The fixed lower half of a wall lamp's upright swivel. Heights are from its horizontal stub's axis.

- Stub: 13.42 mm across with a 6 mm bore, joined permanently; its end lies 4.5 mm from the post's axis.
- Above, a brass sleeve 16.5 mm across turns 80 degrees each way. Its lower face is at 10.5. Its socket is 13 mm wide and 11.8 deep. The socket's roof has an arc track for a stop: 4 mm wide, 4.5 deep, on a radius of 4.4, spanning 235 degrees between end centres, centred on the stub's side.
- A 1.5 mm pin crosses the socket at height 16.5, 6.25 from the axis, and must hold the sleeve down.
- A 4.6 mm wire braid turns from stub to sleeve. It is threaded from below; that opening is closed afterwards.
- Loads: 17 N m bending; 12 N m at the stop.
- 20,000 a year, painted outside.

The sleeve's socket asks for a spigot: 12.95 mm across and 11.5 long. That is 0.3 shorter than the socket, so the weight rests on the shoulder at 10.5 and not on the spigot's end.

A groove 2 mm wide and 10.7 across at its floor clears the pin. It is the spigot's thinnest section, with a modulus of 108 mm³, so 17 N m gives at most 158 MPa nominal. A dog 4.5 mm high stands on the end. It spans 75 degrees, which leaves 160 of the track's 235.

The stub's seat is 13.5 mm across. At its floor the 16.5 mm body is 13.8 wide, so the stub's whole end bears on it. The 6 mm bore opens to 6.8 where the wires turn, and its lower end is tapped M8 for a plug.

Free-cutting steel suits the turning and milling. Tumbling hardly reaches the edge where the bores cross, and left sharp it can cut the braid. An abrasive brush, run in through the seat before the stub is joined, must break it. The spigot is masked from paint.

The model, in CadQuery:

```python
"""Post base. The stub's axis crosses it at z = 0, and its seat faces -x. The bore is wider where the wires turn, and tapped for the plug."""

from math import cos, radians, sin, sqrt, tan
import cadquery as cq

STUB_D = 13.5
STUB_SEAT = 4.5
WIRE_BORE = 6
BORE_CHAMFER = 0.4
SPIGOT_PLAY = 0.05
PIN_PLAY = 0.15
POST_D = 16.5
POST_BOTTOM = -10
POST_SEAM = 10.5
POST_CHAMFER = 0.25
SPIGOT_D = 13
SPIGOT_L = 11.5
PIN_D = 1.5
PIN_Y = 6.25
PIN_Z = 16.5
GROOVE_W = 2
GROOVE_R = PIN_Y - PIN_D / 2 - PIN_PLAY
DOG_D, DOG_H, DOG_ARC = 12.6, 4.5, 75  # the swing's stop stands on the spigot's end
TRACK_R, TRACK_W = 4.4, 4  # the dog's track in the sleeve
PLUG_D, PLUG_PITCH, PLUG_L, CORNER_D, CORNER_TOP = 8, 1.25, 5, 6.8, 6
BELL_R = 4  # radius of the bell mouth at the bore's upper end


def drill_point(d):
    """Height of a carbide drill's point."""
    return d / 2 / tan(radians(70))


def bell_depth(bore, d):
    return sqrt(BELL_R ** 2 - (BELL_R - (d - bore) / 2) ** 2)


def track(arc, z):
    """An arc slot on the wall's side of the post. The dog has the same round ends, so that it bears on their whole face."""
    c, s = cos(radians(arc / 2)), sin(radians(arc / 2))
    inner, outer = TRACK_R - TRACK_W / 2, TRACK_R + TRACK_W / 2
    tip_x, tip_y = -TRACK_R * c + TRACK_W / 2 * s, TRACK_R * s + TRACK_W / 2 * c
    return (
        cq.Workplane("XY", origin=(0, 0, z))
        .moveTo(-outer * c, -outer * s)
        .threePointArc((-outer, 0), (-outer * c, outer * s))
        .threePointArc((tip_x, tip_y), (-inner * c, inner * s))
        .threePointArc((-inner, 0), (-inner * c, -inner * s))
        .threePointArc((tip_x, -tip_y), (-outer * c, -outer * s))
        .close()
    )


end = POST_SEAM + SPIGOT_L
spigot_r = (SPIGOT_D - SPIGOT_PLAY) / 2

post = (
    cq.Workplane("XY", origin=(0, 0, POST_BOTTOM))
    .circle(POST_D / 2)
    .extrude(POST_SEAM - POST_BOTTOM)
    .edges("%CIRCLE")
    .chamfer(POST_CHAMFER)
)
spigot = (
    cq.Workplane("XZ")
    .polyline([
        (0, POST_SEAM),
        (spigot_r, POST_SEAM),
        (spigot_r, end - BORE_CHAMFER),
        (DOG_D / 2, end),
        (0, end),
    ])
    .close()
    .revolve()
)

# the dog stands back from the wires
dog = track(DOG_ARC, end).extrude(DOG_H).intersect(
    cq.Workplane("XY", origin=(0, 0, end)).circle(DOG_D / 2).circle(CORNER_D / 2).extrude(DOG_H)
)

# the bore, from the plug's thread up to the bell mouth
plug_top = POST_BOTTOM + PLUG_L + 1.5 * PLUG_PITCH
bore = (
    cq.Workplane("XZ")
    .moveTo(0, POST_BOTTOM)
    .lineTo(PLUG_D / 2, POST_BOTTOM)
    .lineTo(PLUG_D / 2, plug_top)
    .lineTo(CORNER_D / 2, plug_top)
    .lineTo(CORNER_D / 2, CORNER_TOP)
    .lineTo(WIRE_BORE / 2, CORNER_TOP + drill_point(CORNER_D) - drill_point(WIRE_BORE))
    .lineTo(WIRE_BORE / 2, end - bell_depth(WIRE_BORE, CORNER_D))
    .tangentArcPoint((CORNER_D / 2, end), relative=False)
    .lineTo(0, end)
    .close()
    .revolve()
)

stub = cq.Workplane("YZ", origin=(-STUB_SEAT, 0, 0))
stub_seat = stub.circle(STUB_D / 2).extrude(-POST_D)
stub_bore = stub.circle(CORNER_D / 2).extrude(STUB_SEAT)

groove = (
    cq.Workplane("XY", origin=(0, 0, PIN_Z))
    .circle(POST_D / 2)
    .circle(GROOVE_R)
    .extrude(GROOVE_W / 2, both=True)
)

result = (
    post.union(spigot)
    .union(dog)
    .cut(bore)
    .cut(stub_seat)
    .cut(stub_bore)
    .cut(groove)
)
```
